Dirt that a floor robot's roller throws back must not escape under the rear edge of its suction mouth. This part closes that gap down to the floor. Datum: y rearward, z up from the floor, x to the left, in mm.
- The mouth runs from x −73.6 to 70.8; its rear edge is at y 49.
- The guard's floor behind that edge has its upper face at z 6. Five pegs, 2 in diameter, stand on it at y 51.4 and x −61, −31, −1, 29 and 59. Their heads are formed at z 7.1.
- The roller sweeps a radius of 19.9 about y 32.3, z 20, and must not touch.
- Guard and roller float together, and their weight lays the edge on the floor. From the position given here they can sink 1.2 and rise 5.4, measured at y 43.
- The robot drives toward −y over hard floor and short carpet, and sometimes backs up. The edge must give way to grit and joints in the floor.
- 100,000 a year, replaced together with the guard.

It has to touch the floor all the time and still yield, so I make a flexible blade in TPE, injection moulded in one piece with its foot.

The foot is a flat band 1.1 mm thick that lies on the guard's floor. Five 2.1 mm holes drop over the pegs, whose heads then clamp it. From the mouth's edge the blade slopes forward and down at about 47°, and its tip just reaches the floor near y 43. It points toward the roller, so dirt slides up it into the mouth. The slope also follows the roller's curve and keeps about 0.9 mm away from it at rest. Grit bends the blade up toward the roller, and once the tip has risen about 1.5 mm against the guard, they touch. Larger grit does not lift the guard first: that takes about 1 N at the tip, while a 20 mm stretch of this blade, in TPE of 10 MPa, bends that far under less than 0.2 N. Sand runs to 2 mm, so the part as drawn misses the need to keep off the roller. The blade must hang plumb instead, 0.9 mm thick with its front at y 48, and with the corner above z 6.2 bevelled back to y 48.8 at the foot's top. Its tip can then rise about 3 mm before it touches.

The blade is 0.8 to 0.9 mm thick and about 8 mm long, thin enough to bend. Its tip leads when the robot drives forward, so whether it rides over joints without folding under has to be tested. It is 143.8 mm wide, 0.3 mm short of the mouth at each end, so that it moves freely there. The mould opens up and down, in line with the holes, and parts along the front edge of the blade's tip and the rear edge of the foot.

The model, in FreeCAD:

```python
"""Guard lip."""

import FreeCAD as App
import Part
from FreeCAD import Vector

WALL = 2.0
GUARD_Z = 4
MOUTH_X = (-73.6, 70.8)
MOUTH_Y = (12.3, 49)
LIP_PEGS = range(-61, 60, 30)
LIP_Y = 51.4
LIP_TOP = GUARD_Z + WALL + 1.1

top, edge = GUARD_Z + WALL, MOUTH_Y[1]
x0, x1 = MOUTH_X[0] + 0.3, MOUTH_X[1] - 0.3

# sketched in y and z, extruded along x
corners = [(42.65, 0.6), (43.35, 0), (edge - 0.1, top), (53.6, top), (53.6, LIP_TOP), (edge - 0.2, LIP_TOP)]
points = [Vector(x0, y, z) for y, z in corners]
lip = Part.Face(Part.makePolygon(points + points[:1])).extrude(Vector(x1 - x0, 0, 0))

pegs = [Part.makeCylinder(2.1 / 2, 2.5, Vector(x, LIP_Y, top - 0.5)) for x in LIP_PEGS]
lip = lip.cut(pegs)

result = lip
Part.show(result)
```
